Supply cables enter a floor cabinet in a terminal box on the left and leave from one on the right. This part joins the earth of the mains to the earth of the load, and both to the steel frame.

- Datum: the cabinet's middle; its sides are at ±500 mm.
- Seats: the two boxes' floors, level with each other, with M10 threads of the frame under them at ±408 and ±438 mm. The outer bolt at each end also clamps the earth cable's lug.
- The boxes' inner walls are at ±390 mm. Each has a slot 30 mm wide and 9 mm high, standing on the floor.
- The part is pushed in from the left through both slots, with the boxes in place.
- In each box, the foot of a terminal block ends 15 mm beside the bolts' line.
- Fault current on site: 8 kA. The phase conductors have 125 mm² of copper.
- Indoors, dusty; the joints are not serviced.
- 300 a year.

An earth fault sends the same current through this bar as through the phase that feeds it. I therefore give it the same section, 25 × 5 mm of copper or 125 mm², and it heats no more than the phase bar does.

It has to slide through two slots in line, so it stays dead straight and carries nothing until it is in place. At 5 mm thick it has 4 mm of height to spare in the slots. Its half width of 12.5 mm passes the terminal block's foot with 2.5 mm of air.

It is sawn to 901 mm, which leaves 12.5 mm beyond each outer bolt. Four 11 mm holes take the M10 bolts. With two at each end, the inner bolt holds the bar to the frame while a cable is changed on the outer one.

The whole bar is tinned, so that the joints don't tarnish. It is at earth potential and needs no insulation.

CAD program (OpenSCAD, mm):

```openscad
// Earth bar.

$fn = 96;

WIDTH = 1000;
EARTH_BOLT_INS = [62, 92];
BAR_W = 25;
BAR_T = 5;
BAR_END = 12.5;
CLEAR_M10 = 11;
EARTH_BOLT_SPOTS = [for (side = [-1, 1], inward = EARTH_BOLT_INS) [side * (WIDTH / 2 - inward), 0]];
eps = 0.01;

// From the mains' earth in one terminal box to the load's in the other
module bar() {
    length = WIDTH - 2 * (EARTH_BOLT_INS[0] - BAR_END);
    difference() {
        translate([-length / 2, -BAR_W / 2, 0])
            cube([length, BAR_W, BAR_T]);
        for (spot = EARTH_BOLT_SPOTS)
            translate([spot[0], spot[1], -eps])
                cylinder(d = CLEAR_M10, h = BAR_T + 2 * eps);
    }
}

bar();
```
